Design the bottom cover of a fluid-filled actuator housing on a seabed crawler. It closes a 70 mm bore in a column 96 mm across, with four M4 threads on a 79 mm circle round the bore's axis. Leads lie in the bore from 10 mm above the joint.

Two bought units screw into the cover from outside, each with a 7/16-20 UNF stud 12 mm long and its own O-ring. One is a pressure-balancing bellows, 36 mm in diameter. The other is an electrical connector with a 19 mm hexagon; its plug has a locking sleeve of 21 mm that is turned by hand. The connector's wires pass through the cover.

The bellows keeps inside and outside at the same pressure, down to 3,000 m in sea water. We build five a year.

There is almost no pressure across the cover, so the studs set its thickness. A tapped depth of 14 mm is needed, and a 9 mm flange with a 10 mm spigot gives 19. It is turned from aluminium bar, then drilled, tapped and hard anodised.

The spigot has 0.1 mm of play in the bore and ends just where the leads begin. Its groove is 66 mm in diameter, which leaves 2 mm for an O-ring of 2.5 cord: 20% of squeeze.

The flange is 90 mm across, inside the column's 96. The M4 heads sink into 7.5 × 4.5 mm seats.

The two ports lie on one diameter, 18 mm from the centre for the bellows and 14 mm on the other side for the connector. That 32 mm leaves 3.5 mm between the bellows and the plug's sleeve. Both ports are drilled through, one for wires and one for fluid.

CAD program (CadQuery, mm):

```python
"""Pan cover, drawn upside down: z = 0 is the joint, and +z points out of the housing, which is down once fitted."""

import cadquery as cq

CLEAR = {3: 3.4, 4: 4.5, 5: 5.5, 6: 6.6, 8: 9, 10: 11}
M4_SEAT = (7.5, 4.5)
SLIP = 0.1  # play of a spigot in its bore
SIGNAL = {"thread": 11.11, "drill": 9.9, "stud": 12}  # 7/16-20 UNF
SERVO_BORE = 70
BELLOWS_AT = (0, 18)
PAN_SOCKET_AT = (0, -14)
COVER_D = 88
COVER_T = 9
COVER_SPIGOT = 10
COVER_PCD = 79


def ring_bore(bore, cord):
    """The inner diameter of the O-ring (90 Shore) that seals a bore, squeezed by 14 to 20%."""
    return round(bore - 1.6 * cord)


def gland(bore, cord, z):
    """Corners (radius, z) of an O-ring groove at z on a spigot."""
    half = round(0.67 * cord, 1)
    outer, inner = (bore - SLIP) / 2, ring_bore(bore, cord) / 2
    return [(outer, z - half), (inner, z - half), (inner, z + half), (outer, z + half)]


spigot_r = (SERVO_BORE - SLIP) / 2
cover_r = (COVER_D + 2) / 2

cover = (
    cq.Workplane("XZ")
    .polyline([
        (0, -COVER_SPIGOT),
        (spigot_r - 1, -COVER_SPIGOT),
        (spigot_r, -COVER_SPIGOT + 1),
        *gland(SERVO_BORE, 2.5, -COVER_SPIGOT / 2),
        (spigot_r, 0),
        (cover_r - 0.5, 0),
        (cover_r, 0.5),
        (cover_r, COVER_T - 0.5),
        (cover_r - 0.5, COVER_T),
        (0, COVER_T),
    ])
    .close()
    .revolve(360, (0, 0, 0), (0, 1, 0))
)

# screws, then signal ports, all from the outer face
cover = (
    cover
    .copyWorkplane(cq.Workplane("XY", origin=(0, 0, COVER_T)))
    .polarArray(COVER_PCD / 2, 45, 360, 4)
    .cboreHole(CLEAR[4], *M4_SEAT)
    .copyWorkplane(cq.Workplane("XY", origin=(0, 0, COVER_T)))
    .pushPoints([PAN_SOCKET_AT, BELLOWS_AT])
    .cboreHole(SIGNAL["drill"], SIGNAL["thread"], SIGNAL["stud"] + 2)
)

result = cover
```
